A red band runs along the white side of the machine, and this is its rear piece, for the left-hand side. Take y from the machine's rear end and z from the floor.

At y = 2320 another band panel carries on, from z = 200 to 300, with a joint of 2 mm. Toward the rear, the styling has the band sweep up into a broad head that leans back by 14° and stops just under the side panel's top edge at z = 640. The inner corner is a soft curve of 60 mm radius, which gets its own rolled edge strip.

The face stands 20 mm off the side panel. Four bosses, 12 mm in diameter, will be welded behind it at (390, 560), (450, 250), (1350, 250) and (2240, 250), and screws reach them through the side panel. No fastener may show. Expect knocks from trolleys.

From outside it should look like a solid bar, so it is a shallow tray: one face with walls folded back to the side panel. I use 1.5 mm DC01, which folds cleanly and takes powder coat well. The walls are 20 mm deep, so their edges meet the side panel and stiffen the long face against knocks. Only the head's top wall stands 0.5 to 1.5 mm clear, as the panel's top edge is rounded to 6 mm.

The band is 100 mm high and ends at y = 2319, half the joint from the seam. At the rear it rises into a head 258 mm wide, from y = 240 to 498 at the top. The head stops at z = 638, 2 mm below the panel's edge.

A straight brake cannot fold a wall along a 60 mm curve. There the face is simply cut to the radius and left without a wall, for the rolled strip. The walls on both sides run right up to the curve's ends. Cut off along the straight line between those ends, they would stop 7.7 mm short, and a gap would show at each end of the strip. A relief slit beside each of these two folds, 1 mm wide and 7.5 mm deep, keeps the face from tearing or buckling there. The five outer corners are open by about 5 mm where the folds meet, which would spoil the look of a solid bar. I have them welded shut over a copper backing bar, and the slits once the strip is in, and all of them dressed before coating. At the slits the weld is built up, so that the rounding of the folds runs out into the square edge of the curve. The folds have a 6 mm outside radius. The face has no holes at all.

The part in build123d (millimetres):

```python
"""Left trim, lying on its outer face: x is the machine's y, y is its z, and the walls rise along z toward the side panel."""

import math
from itertools import pairwise
from build123d import *

X, Y, Z = Vector(1, 0, 0), Vector(0, 1, 0), Vector(0, 0, 1)
T15 = 1.52
T5 = 4.76
LONG_R = 6  # outside radius of the long folds
LENGTH = 4450
BED_L = 4240
CAP = (LENGTH - BED_L) / 2 - T5
SEAM = 2320
SEAM_GAP = 1
SKIRT_Y = {"rear": (CAP + SEAM_GAP, SEAM - SEAM_GAP), "front": (SEAM + SEAM_GAP, LENGTH - CAP - SEAM_GAP)}
TRIM_DEPTH, TRIM_Z, TRIM_HEAD, TRIM_LEAN, TRIM_R = 20, (200, 300, 638), (240, 498), 14, 60


def sin(degrees):
    return math.sin(math.radians(degrees))


def cos(degrees):
    return math.cos(math.radians(degrees))


def tan(degrees):
    return math.tan(math.radians(degrees))


def both(half, middle=0):
    return middle - half, middle + half


def at(point, up=Z, along=None):
    return Plane(point, x_dir=(X if abs(up.X) < 0.9 else Y) if along is None else along, z_dir=up).location


def pins(points, d, length, up=Z, mode=Mode.ADD):
    with Locations(*[at(p, up) for p in points]):
        Cylinder(d / 2, length, align=(Align.CENTER, Align.CENTER, Align.MIN), mode=mode)


def holes(points, d, depth, up=Z):
    """Holes from a face that looks along up; at a thread's own diameter they are tapped through."""
    pins(points, d, depth, -up, Mode.SUBTRACT)


def slab(corners, thickness, plane=Plane.XY, r=0, mode=Mode.ADD):
    with BuildSketch(plane) as outline:
        Polygon(*corners, align=None)
        if r:
            fillet(outline.vertices(), r)
    extrude(outline.sketch, thickness, dir=plane.z_dir, mode=mode)


def oblong(x, y):
    (x0, x1), (y0, y1) = (sorted(v) if isinstance(v, tuple) else both(v / 2) for v in (x, y))
    return [(x0, y0), (x1, y0), (x1, y1), (x0, y1)]


def pan(corners, depth, t, bare=(), outside=None):
    """Sheet on z = 0 with a wall folded up along each edge but the bare ones; corners run anticlockwise, and walls meet edge to edge."""
    points = [Vector(p) for p in corners]
    count, r = len(points), outside or 2 * t
    ways = [(b - a).normalized() for a, b in pairwise(points + points[:1])]
    inset = [0 if k in bare else r for k in range(count)]
    floor = [p + (ways[k] * inset[k - 1] - ways[k - 1] * inset[k]) / ways[k - 1].cross(ways[k]).Z for k, p in enumerate(points)]
    ears = [(r - t) * tan(ways[k - 1].get_angle(ways[k]) / 2) - 0.2 if inset[k] and inset[k - 1] else 0 for k in range(count)]
    slab([(p.X, p.Y) for p in floor], t)
    for k in range(count):
        if inset[k]:
            after = (k + 1) % count
            edge, length = Plane(floor[after], x_dir=ways[k].cross(Z), z_dir=-ways[k]), (floor[after] - floor[k]).length
            with BuildSketch(edge) as bend:
                with Locations((0, r)):
                    Circle(r)
                    Circle(r - t, mode=Mode.SUBTRACT)
                Rectangle(r, r, align=Align.MIN, mode=Mode.INTERSECT)
            extrude(bend.sketch, length, dir=edge.z_dir)
            slab(oblong((r - t, r), (r, depth)), length + ears[k] + ears[after], edge.offset(-ears[after]))


TRIM_NOOK = TRIM_HEAD[1] + (TRIM_Z[2] - TRIM_Z[1]) * tan(TRIM_LEAN)
TRIM_CENTRE = (TRIM_NOOK + TRIM_R * tan(45 - TRIM_LEAN / 2), TRIM_Z[1] + TRIM_R)

(low, waist, top), (y, z), end = TRIM_Z, TRIM_CENTRE, SKIRT_Y["rear"][1]
heel = TRIM_HEAD[0] + (top - low) * tan(TRIM_LEAN)
SLIT = 1  # width of the relief slit beside each fold that ends at the curve
foot = TRIM_R + LONG_R + T15  # from the curve's centre to the slits' inner ends, a sheet's thickness past the folds
slits = [(y, z - foot), (y - SLIT, z - foot), (y, z),
         (y - foot * cos(TRIM_LEAN) + SLIT * sin(TRIM_LEAN), z - foot * sin(TRIM_LEAN) - SLIT * cos(TRIM_LEAN)), (y - foot * cos(TRIM_LEAN), z - foot * sin(TRIM_LEAN))]
with BuildPart() as trim:
    # The walls end square at the curve's ends; slits and outer corners are welded shut and dressed
    pan([(heel, low), (end, low), (end, waist), (y, waist), *slits, (y - TRIM_R * cos(TRIM_LEAN), z - TRIM_R * sin(TRIM_LEAN)), (TRIM_HEAD[1], top), (TRIM_HEAD[0], top)], TRIM_DEPTH, T15, range(3, 9), LONG_R)
    holes([(y, z, T15)], 2 * TRIM_R, T15)

result = trim.part
```
